This straight bar ties the two arms of a toy car's ball fork together. The arms lie under it, each held by one 4.8 mm snap pin, and the pins stand 32 mm left and right of the car's centre line. From its pin each arm also runs inward along the bar's lower face, to 4.3 mm from the centre line. Each pin has a 5.9 mm collar that sinks 0.75 mm into the bar's lower face, and end lips that catch 7 mm above that face. When one arm hits a wall, the bar carries up to 30 N along its length to the other side. Between the pins pupils want to add their own brick parts on an 8 mm grid, one of them in the middle. We make 20,000 cars a year.

Two pins 64 mm apart are eight pitches, so a nine-hole beam fits and puts a hole on the centre line. Only the end holes are used; the seven between them are free for pupils' parts, which go on from above. Only the middle hole is open from below too, since the arms cover the other six.

It is moulded in ABS, 7.4 mm wide and 7.8 mm thick. The 4.85 mm holes have 6.2 × 0.8 mm counterbores on both faces. The lower ones take the pins' collars and the upper ones their lips, so either face can go down.

At a hole about 17.7 mm² of section is left, and 30 N makes 1.7 MPa. The pins pull at the lower face, 3.9 mm off the bar's middle, so they also bend it with up to 117 N mm. On a section modulus of about 19 mm³ that adds 6 MPa, which makes about 8 MPa in all; ABS yields near 40 MPa. Strength therefore doesn't set the size; the brick grid does. Pockets from both faces, on alternate sides between the holes, keep the walls near 1 to 1.4 mm; only the rims round the counterbores, 0.8 mm high, are thinner, at about 0.55 mm. This saves plastic and avoids sink marks on a part that is in plain view.

CAD program (FreeCAD, mm):

```python
"""Crossbar."""

import math
import FreeCAD as App
import Part
from FreeCAD import Vector

RIB_DRAFT = 0.6  # degrees, on ribs, bores and beams
RIB_SLOPE = math.tan(math.radians(RIB_DRAFT))
SIDES = (1, -1)  # upper and lower face
PITCH, BEAM_W, BEAM_H = 8, 7.4, 7.8
PIN_HOLE, SINK_D, SINK_DEEP = 4.85, 6.2, 0.8  # the hole and counterbore of Technic-type bricks
POCKET_IN, POCKET_OUT, POCKET_WEB, POCKET_DEEP = 0.7, 2.65, 0.55, 6.5
BAR_HOLES = 9


def beam_outline(reach, z, inset):
    """A slot along y, with its end centres at -reach and reach."""
    r = BEAM_W / 2 - inset
    a, b = Vector(r, -reach, z), Vector(r, reach, z)
    c, d = Vector(-r, reach, z), Vector(-r, -reach, z)
    return Part.Wire([
        Part.LineSegment(a, b).toShape(),
        Part.Arc(b, Vector(0, reach + r, z), c).toShape(),
        Part.LineSegment(c, d).toShape(),
        Part.Arc(d, Vector(0, -reach - r, z), a).toShape(),
    ])


def pocket_outline(side, y, z, inset):
    """A pocket between two holes, on the +x or -x side of the beam."""
    r = SINK_D / 2 + POCKET_WEB + inset  # its flanks follow the counterbores
    near, far = POCKET_IN + inset, POCKET_OUT - inset

    def flank(x, end):
        return Vector(side * x, y + end * (PITCH / 2 - math.sqrt(r**2 - x**2)), z)

    middle = (near + far) / 2
    a, b = flank(near, -1), flank(far, -1)
    c, d = flank(far, 1), flank(near, 1)
    return Part.Wire([
        Part.Arc(a, flank(middle, -1), b).toShape(),
        Part.LineSegment(b, c).toShape(),
        Part.Arc(c, flank(middle, 1), d).toShape(),
        Part.LineSegment(d, a).toShape(),
    ])


def brick_beam(holes):
    """A beam about its middle plane."""
    reach = (holes - 1) * PITCH / 2
    half = Part.makeLoft([beam_outline(reach, 0, 0),
                          beam_outline(reach, BEAM_H / 2, BEAM_H / 2 * RIB_SLOPE)], True, True)
    bores = []
    for k in range(holes):
        y = k * PITCH - reach
        bores.append(Part.makeCone(PIN_HOLE / 2, (PIN_HOLE + BEAM_H * RIB_SLOPE) / 2, BEAM_H / 2,
                                   Vector(0, y, 0)))
        bores.append(Part.makeCone(SINK_D / 2, SINK_D / 2 + SINK_DEEP * RIB_SLOPE, SINK_DEEP,
                                   Vector(0, y, BEAM_H / 2 - SINK_DEEP)))
    half = half.cut(bores)
    beam = half.fuse(half.mirror(Vector(0, 0, 0), Vector(0, 0, 1))).removeSplitter()

    pockets = []
    for face in SIDES:  # pockets from both faces, on alternate sides
        for k in range(holes - 1):
            side = face * (-1) ** k
            y = (k + 0.5) * PITCH - reach
            pockets.append(Part.makeLoft([
                pocket_outline(side, y, face * BEAM_H / 2, 0),
                pocket_outline(side, y, face * (BEAM_H / 2 - POCKET_DEEP), POCKET_DEEP * RIB_SLOPE),
            ], True, True))
    return beam.cut(pockets)


bar = brick_beam(BAR_HOLES)
dimple = Part.makeCylinder(0.8, 0.3, Vector(BEAM_W / 4, -PITCH / 2, BEAM_H / 2 - 0.3))

result = bar.cut(dimple)
Part.show(result)
```
